A robot's cable conduit stands on a small steel box behind its base, and this part is the top of that box. The box's wall is a 2 mm steel U, open toward the base's rear panel: 70 mm wide and 60 mm deep outside, with 4 mm outer corner radii. The part lies on the U's upper edge and is joined to it all along.

The conduit's gland stands on the centreline, 30 mm from the panel. Its M32 x 1.5 thread is 13 mm long and goes down into a round nut, Ø52 and 10 mm thick, below this part.

When the arm swings, 0.9 kg of conduit and cables is thrown sideways at about 7 m/s², up to 0.58 m above the box. That bends this part with about 4 N m, in any direction, at every move, two shifts a day. Indoors, painted with the box. We build 1,200 a year.

The repeated 4 N m decides the thickness. The weakest section runs through the gland's hole from front to back, where 59.5 - 32.5 = 27 mm of metal remains. At 4 mm thick, the stress is 4,000 / (27 × 4² / 6) = 56 MPa. At the walls' 2 mm it would be 222 MPa, close to the yield of plain steel and far too much for a welded part that is loaded at every move.

So it is a flat 4 mm plate in S235, laser-cut and welded along the three walls. It still leaves 9 mm of the gland's thread for the nut.

The outline follows the outside of the U, with the same 4 mm corners, and stops 0.5 mm short of the panel so that the box seats on its own flanges. The gland's hole is 32.5 mm, which lets the thread pass freely.

The part in CadQuery (millimetres):

```python
"""Box roof."""

import cadquery as cq

BASE_REAR = 143
SHEET = 2
PLATE = 4
BEND_R = 2
BOX_HALF = 35
BOX_DEEP = 60
BOX_RELIEF = 0.5
BASE_GLAND_Y = 175
GLAND_THREAD = 32

BOX_FRONT = BASE_REAR + SHEET

result = (
    cq.Workplane("XY")
    .center(0, (BOX_RELIEF + BOX_DEEP) / 2)
    .rect(2 * BOX_HALF, BOX_DEEP - BOX_RELIEF)
    .extrude(PLATE)
    .edges("|Z")
    .fillet(BEND_R + SHEET)
    .cut(
        cq.Workplane("XY")
        .center(0, BASE_GLAND_Y - BOX_FRONT)
        .circle((GLAND_THREAD + 0.5) / 2)
        .extrude(PLATE)
    )
)
```
